This part closes the top of a quadcopter's hollow, X-shaped body. We need 200,000 a year. Measure from the craft's centre along each diagonal, with heights from the floor.

- The lower half meets it at 76 mm. Its rim is 19 mm from the diagonal at 35 mm out, 9.7 at 87 and 14 at 115, and ends at 129.6.
- Screws of 1.5 mm rise at (96, ±6.4), (44, 10.2) and (126.6, 0).
- A bearing tube, 5.7 mm across, passes up at 114 mm.
- A 7 mm motor stands 9.75 mm inboard of it, top at 90.9. Hold it down and let it cool.
- A guard rests at 84.2 mm. Its two 1.8 mm pins, at (117.3, ±8.1), shoulder at 78.8, and its screw comes down at 126.6, through a 5.6 mm boss that bears at 82.4.

Wires run through the arms. Blades sweep above 98 mm. Each rotor lifts 0.46 N.

The flight load is small, so a 1 mm ABS wall, injection moulded, is enough. A central sprue can feed the four arms alike.

Each motor gets a cone-shaped hood that rises to 93.2 mm, about 5 mm under the blades. Three ribs inside it stop 0.2 mm above the can and keep it in its seat. Four slots in the hood let warm air out. Three gills on each side of an arm and a window on each side of the pod are cut from above to a level sill at 79.6 mm, so the mould opens straight.

Spigots of 3.25 mm reach 1 mm below the seam at every screw; all but the one at the pod's tip locate the halves. The pilot at the pod's tip runs right through, so the closing screw and the guard's screw share one boss from opposite ends. The tube's hole is 6.2 mm, which leaves about 0.25 mm all round.

CAD program (CadQuery, mm):

```python
"""Upper shell."""

import math
import cadquery as cq

ARM = 114  # centre to rotor
ARM_ANGLES = (225, 315, 45, 135)
WALL, RIB, DRAFT, PIN_DRAFT = 1.0, 0.9, 1.0, 0.6
PILOT = 1.2
BOSS = 3.4
SEAM = 76
RIM = [(25.3, 25.3, 0, 0), (29.5, 21.9, 9.5, 0), (35, 18.9, 20, 0), (45, 15.7, 36.5, 0), (55, 13.5, 50.5, 0.05), (66, 11.7, 64, 0.15), (78, 10.3, 77.3, 0.3), (87, 9.7, 87, 0.5),
       (94, 10.1, 94.6, 0.7), (100, 11.6, 101.3, 0.9), (107, 13.3, 107.6, 1), (115, 14, 112.6, 1), (122.3, 12.1, 115, 1), (127.6, 7, 116, 1), (129.6, 0, 116.5, 1)]
CROWN = [(-20, 94.5), (0, 95.6), (20, 94.5), (36, 92.1), (55, 88.9), (70, 87.1), (82, 86.1), (96, 85.5), (110, 85.3), (135, 85.3)]  # distance from the centre, height
UPPER_ARM = [(0, 0), (0.04, 0.16), (0.14, 0.36), (0.26, 0.57), (0.38, 0.77), (0.52, 0.92), (0.68, 0.98), (0.84, 0.996), (1, 1)]
UPPER_POD = [(0, 0), (0.02, 0.2), (0.08, 0.44), (0.18, 0.68), (0.31, 0.86), (0.47, 0.96), (0.65, 0.99), (0.83, 0.998), (1, 1)]
WAIST_FULLNESS, WAIST_BLEND = 0.2, 7  # the flanks stand steeper at the waist, so that neighbouring arms run into each other smoothly
SHELL_RIBS = [(66, 11.7), (82, 10)]  # x, half-width of the arm there
WIRE_WAY = 3.4  # half-width of the gap in these ribs
CLOSING_SCREWS = [(96, 6.4), (96, -6.4), (44, 10.2)]
SPIGOT_Z = 75
UPPER_PILOT_Z = 82
VENTS = [((54.9, 7.8), (50.4, 13)), ((59.2, 7.8), (55.7, 12.1)), ((63.1, 8), (60.6, 11.2))]
VENT_W, VENT_SILL = 1.8, 79.6
POD_WINDOW_AT, POD_WINDOW_TURN, POD_WINDOW = (-9.9, 11.4), 17, (6.6, 2.1)
GILL_PANEL, PANEL_BORDER, PANEL_DEPTH = [(54, 6.6), (65.2, 7), (60.8, 13), (47.2, 14.6)], 0.7, 0.25  # the gills and the pod's windows lie in sunk panels
RING_X, RING_D, RING_W, RING_TOP = 92.5, 5.6, 0.7, 85.9  # the raised ring on each arm
HOOD_X, HOOD_TOP, HOOD_FOOT, HOOD_R, HOOD_SLOPE = -10.1, 93.2, 85.5, 6, 0.18
HOOD_SLOTS, HOOD_SLOT_W, HOOD_SLOT_Z = (45, 125, 235, 315), 1.9, (85.7, 91.9)
LEDGE_Z, SEAT_Z, SEAT_X, DRUM_R = 78.8, 84.2, 2.5, 10.6  # the step in the pod that the guard sits on
MODULE = 0.3
GEAR_TEETH = 56
PINION_TEETH = 9
MOTOR_X = -MODULE * (GEAR_TEETH + PINION_TEETH) / 2
MOTOR_D = 7
MOTOR_L = 20
MOTOR_Z = 70.9
FLOAT = 0.2
TUBE_D = 5.7
SOCKET_TOP = 83
TIP_X = 12.6
GUARD_R = 80
STRUT_ANGLE = 33.4
PEG_AT = (3.3, 8.1)
PEG_D = 3.7
PEG_PIN = 1.8
GUARD_BOSS_D = 5.6
GUARD_BOSS_Z = (82.4, 86)
ARMS = [cq.Location((0, 0, 0), (0, 0, 1), a) for a in ARM_ANGLES]
PODS = [arm * cq.Location((ARM, 0, 0)) for arm in ARMS]
STRUT_END = (GUARD_R * math.cos(math.radians(STRUT_ANGLE)), GUARD_R * math.sin(math.radians(STRUT_ANGLE)))
STRUT_TURN = math.degrees(math.atan2(STRUT_END[1] - PEG_AT[1], STRUT_END[0] - PEG_AT[0]))


def tan(degrees):
    return math.tan(math.radians(degrees))


def eased(rows, x):
    """The other columns at x, on smooth curves through the rows that never overshoot them."""
    k = min(max(sum(r[0] <= x for r in rows) - 1, 0), len(rows) - 2)
    step = rows[k + 1][0] - rows[k][0]
    t, out = (x - rows[k][0]) / step, []
    for c in range(1, len(rows[0])):
        rates = [(b[c] - a[c]) / (b[0] - a[0]) for a, b in zip(rows, rows[1:])]
        slopes = [rates[0], *(2 * p * q / (p + q) if p * q > 0 else 0 for p, q in zip(rates, rates[1:])), rates[-1]]
        out.append((1 + 2 * t) * (1 - t) ** 2 * rows[k][c] + t * (1 - t) ** 2 * step * slopes[k] + t * t * (3 - 2 * t) * rows[k + 1][c] + t * t * (t - 1) * step * slopes[k + 1])
    return out


def post(at, d, tip, root, draft=0.0):
    """An upright pin of diameter d at the height tip, which widens by its draft toward root."""
    foot, up, height = cq.Vector(*at, min(tip, root)), cq.Vector(0, 0, 1), abs(root - tip)
    if not draft:
        return cq.Solid.makeCylinder(d / 2, height, foot, up)
    radii = (d / 2, d / 2 + height * tan(draft))
    return cq.Solid.makeCone(*(radii if tip < root else radii[::-1]), height, foot, up)


def pilot(at, mouth, end):
    """The moulded hole that a tapping screw cuts its thread in."""
    return post(at, PILOT + 0.05 - 2 * abs(end - mouth) * tan(PIN_DRAFT), end, mouth, PIN_DRAFT)


def frustum(first, second):
    """The flat-sided solid between two like polygons."""
    sides = [[first[k - 1], first[k], second[k], second[k - 1]] for k in range(len(first))]
    faces = [cq.Face.makeFromWires(cq.Wire.makePolygon([cq.Vector(*c) for c in corners], close=True)) for corners in (first, second, *sides)]
    return cq.Solid.makeSolid(cq.Shell.makeShell(faces)).fix()


def pad(xs, ys, tip, root, draft=0.0):
    """An upright block over xs and ys at the height tip, which widens by its draft toward root."""
    grow = abs(root - tip) * tan(draft)
    (x0, x1), (y0, y1) = sorted(xs), sorted(ys)
    return frustum(*([(x0 - g, y0 - g, z), (x1 + g, y0 - g, z), (x1 + g, y1 + g, z), (x0 - g, y1 + g, z)] for z, g in ((tip, 0), (root, grow))))


def span(middle, size):
    return middle - size / 2, middle + size / 2


def drop(x0, r0, x1, r1, tip, root, draft=0.0):
    """An upright teardrop round two circles on the x axis, which widens by its draft toward root."""
    lean, outlines = math.acos((r0 - r1) / (x1 - x0)), []
    for z, g in ((tip, 0), (root, abs(root - tip) * tan(draft))):
        a, b = ([cq.Vector(x + (r + g) * math.cos(lean), side * (r + g) * math.sin(lean), z) for side in (1, -1)] for x, r in ((x0, r0), (x1, r1)))
        outlines.append(cq.Wire.assembleEdges([
            cq.Edge.makeThreePointArc(a[0], cq.Vector(x0 - r0 - g, 0, z), a[1]),
            cq.Edge.makeLine(a[1], b[1]),
            cq.Edge.makeThreePointArc(b[1], cq.Vector(x1 + r1 + g, 0, z), b[0]),
            cq.Edge.makeLine(b[0], a[0]),
        ]))
    return cq.Solid.makeLoft(outlines, True)


def both_sides(*solids):
    return [*solids, *(s.mirror("XZ") for s in solids)]


def placed(places, solids):
    return [s.moved(place) for place in places for s in solids]


def skin(inset, stations=30):
    """The X-shaped body above the seam, inset from its outer face: half an arm is lofted from rim to ridge, mirrored and patterned."""
    rim = cq.Edge.makeSpline([cq.Vector(*r[:2]) for r in RIM], [cq.Vector(1, -1).normalized(), cq.Vector(0, -1)], scale=False)
    runs = [0]
    for a, b in zip(RIM, RIM[1:]):
        runs.append(runs[-1] + math.dist(a[:2], b[:2]))
    shares = [(run / runs[-1], *r[2:]) for run, r in zip(runs, RIM)]
    net = []
    for k in range(stations + 1):
        edge, (top, pod), row = rim.positionAt(k / stations), eased(shares, k / stations), []
        for a, b in zip(UPPER_ARM, UPPER_POD):
            way_in, height = (p + (q - p) * pod for p, q in zip(a, b))
            way_in *= 1 - WAIST_FULLNESS * math.exp(-runs[-1] * k / stations / WAIST_BLEND) * (1 - way_in ** 4)
            spot = edge + (cq.Vector(top, 0) - edge) * way_in
            row.append(cq.Vector(spot.x, spot.y, SEAM + (eased(CROWN, spot.Length)[0] - SEAM) * height))
        net.append(row)
    sections, last = [], len(UPPER_ARM) - 1
    for k, row in enumerate(net):
        normals = []
        for j in range(last + 1):
            if k == 0:
                along = cq.Vector(1, -1 if j < last else 0)
            elif k == stations:
                along = cq.Vector(0, -1) if j < last else cq.Vector(1, 0)
            else:
                along = net[k + 1][j] - net[k - 1][j]
            up = cq.Vector(0, 0, 1) if j == 0 else cq.Vector(0, -1) if j == last else row[j + 1] - row[j - 1]
            normals.append(up.cross(along).normalized())
        points = [p - n * inset for p, n in zip(row, normals)]
        points[0] = points[0] - cq.Vector(0, 0, inset * 0.3)
        rise, run = points[1] - points[0], points[-1] - points[-2]
        ways = [cq.Vector(rise.x * 0.3, rise.y * 0.3, rise.z), run - normals[-1] * run.dot(normals[-1])]
        sections.append(cq.Wire.assembleEdges([cq.Edge.makeSpline(points, ways, parameters=list(range(last + 1)), scale=False)]))
    half = next(f for f in cq.Solid.makeLoft(sections).Faces() if f.geomType() == "BSPLINE")
    faces = [f.rotate(cq.Vector(0, 0, 0), cq.Vector(0, 0, 1), a) for f in both_sides(half) for a in ARM_ANGLES]
    outline = cq.Wire.assembleEdges([min(f.Edges(), key=lambda e: e.Center().z) for f in faces])
    return cq.Solid.makeSolid(cq.Shell.makeShell([*faces, cq.Face.makeFromWires(outline)])).fix()


def guard_seat(inset):
    """What is taken out of a pod's top for the guard: a flat for its plate, a ledge round a drum, and a notch for each side strut."""
    floor, top = LEDGE_Z - inset, HOOD_FOOT + 1
    turn = math.radians(STRUT_TURN)
    far = (PEG_AT[0] + 16 * math.cos(turn), PEG_AT[1] + 16 * math.sin(turn))
    seat = (
        cq.Workplane("XY", origin=(0, 0, floor))
        .polyline([(PEG_AT[0], -PEG_AT[1]), (far[0], -far[1]), far, PEG_AT])
        .close()
        .extrude(top - floor)
        .cut(post((0, 0), 2 * (DRUM_R - inset) - 0.4, top, floor, 1.5))
    )
    notch = drop(0, PEG_D / 2 + 0.15 + inset, 12, PEG_D / 2 + 0.3 + inset, floor, top, 1.5)
    for side in both_sides(notch.moved(cq.Location((*PEG_AT, 0), (0, 0, 1), STRUT_TURN))):
        seat = seat.union(side)
    return (
        seat.union(post((TIP_X, 0), GUARD_BOSS_D + 0.4 + 2 * inset, GUARD_BOSS_Z[0] - inset, top, 1.5))
        .union(pad((SEAT_X - inset, TIP_X), span(0, 2 * PEG_AT[1]), SEAT_Z - inset, top))
        .val()
    )


def upper_body(inset):
    return skin(inset).cut(*placed(PODS, [guard_seat(inset)])).clean()


def hood_radius(z):
    return HOOD_R - (z - HOOD_FOOT) * HOOD_SLOPE


def hood(inset):
    """The cone over a motor; outside, it flares into the pod."""
    top = HOOD_TOP - inset
    section = cq.Workplane("XZ").moveTo(0, top).lineTo(hood_radius(top) - inset, top)
    if inset:
        foot = SOCKET_TOP - 0.5
        section = section.lineTo(hood_radius(SOCKET_TOP) - inset, foot)
    else:
        foot = HOOD_FOOT - 1.1
        section = section.lineTo(hood_radius(HOOD_FOOT + 0.9), HOOD_FOOT + 0.9).tangentArcPoint((HOOD_R + 0.9, foot), relative=False)
    cone = section.lineTo(0, foot).close().revolve(360, (0, 0, 0), (0, 1, 0))
    cone = cone.faces(">Z").edges().fillet(1.2 - inset)
    return cone.val().moved(cq.Location((HOOD_X, 0, 0), (0, 0, 1), 180))


def arm_ribs():
    """Cross ribs in an arm, with a gap for the wires. They stand clear of the lower ones' tabs."""
    ribs = []
    for x, half in SHELL_RIBS:
        corners = [(half + 1, -1), (half - 2.8, -1), (half - 3.4, 3.5), (WIRE_WAY, 8), (WIRE_WAY - 0.5, 14), (half + 1, 14)]
        rib = (
            cq.Workplane("YZ")
            .polyline([(y, SEAM + z) for y, z in corners])
            .close()
            .extrude(ARM)
            .intersect(pad(span(x + 2.5, RIB), (0, 20), SEAM - 2, SEAM + 15, 0.5))
        )
        ribs += both_sides(rib.val())
    return ribs


def pod_window(border, radius, sill, height):
    """The window in a pod's side, or the field that reaches a border round it."""
    outline = cq.Sketch().rect(*(size + 2 * border for size in POD_WINDOW)).vertices().fillet(radius)
    return (
        cq.Workplane("XY", origin=(ARM + POD_WINDOW_AT[0], POD_WINDOW_AT[1], sill))
        .transformed(rotate=(0, 0, POD_WINDOW_TURN))
        .placeSketch(outline)
        .extrude(height, taper=-DRAFT)
        .val()
    )


def vents():
    """Three gills on each side of an arm and a window on each side of its pod, sunk from above to a sill."""
    openings = [pod_window(0, 0.3, VENT_SILL, 10)]
    for (x0, y0), (x1, y1) in VENTS:
        gill = (
            cq.Workplane("XY", origin=((x0 + x1) / 2, (y0 + y1) / 2, VENT_SILL))
            .slot2D(math.hypot(x1 - x0, y1 - y0) + VENT_W / 3, VENT_W, math.degrees(math.atan2(y1 - y0, x1 - x0)))
            .extrude(10, taper=-DRAFT)
        )
        openings.append(gill.val())
    return both_sides(*openings)


def sunk_panels():
    """The shallow fields round the gills and the pod's windows, on all four arms."""
    sill = VENT_SILL - PANEL_BORDER
    plan = cq.Sketch().face(cq.Wire.makePolygon([cq.Vector(*p) for p in GILL_PANEL], close=True)).vertices().fillet(PANEL_BORDER)
    gills = cq.Workplane("XY", origin=(0, 0, sill)).placeSketch(plan).extrude(11, taper=-DRAFT).val()
    fields = both_sides(gills, pod_window(PANEL_BORDER, PANEL_BORDER, sill, 11))
    return cq.Compound.makeCompound(placed(ARMS, fields)).cut(skin(PANEL_DEPTH))


bosses = [post(at, BOSS + 0.2, SEAM - 1, CROWN[1][1], 0.5) for at in CLOSING_SCREWS]
stop = pad((MOTOR_D / 2 - 1.2, HOOD_R), span(0, WALL), MOTOR_Z + MOTOR_L + FLOAT, HOOD_TOP, DRAFT)
stops = [stop.moved(cq.Location((MOTOR_X, 0, 0), (0, 0, 1), a)) for a in (-85, 0, 85)]  # they keep the motor down in its seat
tip_boss = drop(TIP_X, BOSS / 2 + 0.1, TIP_X + 4, BOSS / 2 + 0.4, SEAM - 1, SEAT_Z, 0.5)
room = upper_body(WALL).fuse(*placed(PODS, [hood(RIB)])).clean()
room = room.cut(*placed(ARMS, bosses + arm_ribs()), *placed(PODS, [*stops, tip_boss])).clean()

ring = post((RING_X, 0), RING_D, RING_TOP, RING_TOP - WALL, 5).cut(post((RING_X, 0), RING_D - 2 * RING_W, RING_TOP - WALL, RING_TOP, 5))
guard_boss = drop(DRUM_R - 2, BOSS / 2 + 0.2, TIP_X, BOSS / 2 + 0.1, GUARD_BOSS_Z[0], LEDGE_Z - WALL / 2, 1.5)  # for the guard's screw, whole up to the face that the guard sits on
shell = upper_body(0).cut(sunk_panels()).clean()
shell = shell.fuse(*placed(PODS, [hood(0), guard_boss]), *placed(ARMS, [ring])).clean()
shell = shell.cut(room).clean()

screws = [*CLOSING_SCREWS, (ARM + TIP_X, 0)]
spigots = [post(at, BOSS - 0.15, SPIGOT_Z, SEAM + 0.5, DRAFT) for at in screws]  # all but the one at the pod's tip locate the halves
shell = shell.fuse(*placed(ARMS, spigots)).clean()

pilots = [pilot(at, SPIGOT_Z, UPPER_PILOT_Z) for at in CLOSING_SCREWS]
slot = pad((3, HOOD_R + 1), span(0, HOOD_SLOT_W), *HOOD_SLOT_Z)
slots = [slot.moved(cq.Location((HOOD_X, 0, 0), (0, 0, 1), a)) for a in HOOD_SLOTS]
holes = [post((0, 0), TUBE_D + 0.5, SOCKET_TOP - 1, HOOD_FOOT + 1), pilot((TIP_X, 0), SPIGOT_Z, SEAT_Z), *both_sides(post(PEG_AT, PEG_PIN + 0.15, LEDGE_Z - 2, LEDGE_Z + 1))]
shell = shell.cut(*placed(ARMS, pilots + vents()), *placed(PODS, slots + holes)).clean()

result = cq.Workplane(obj=shell)
```
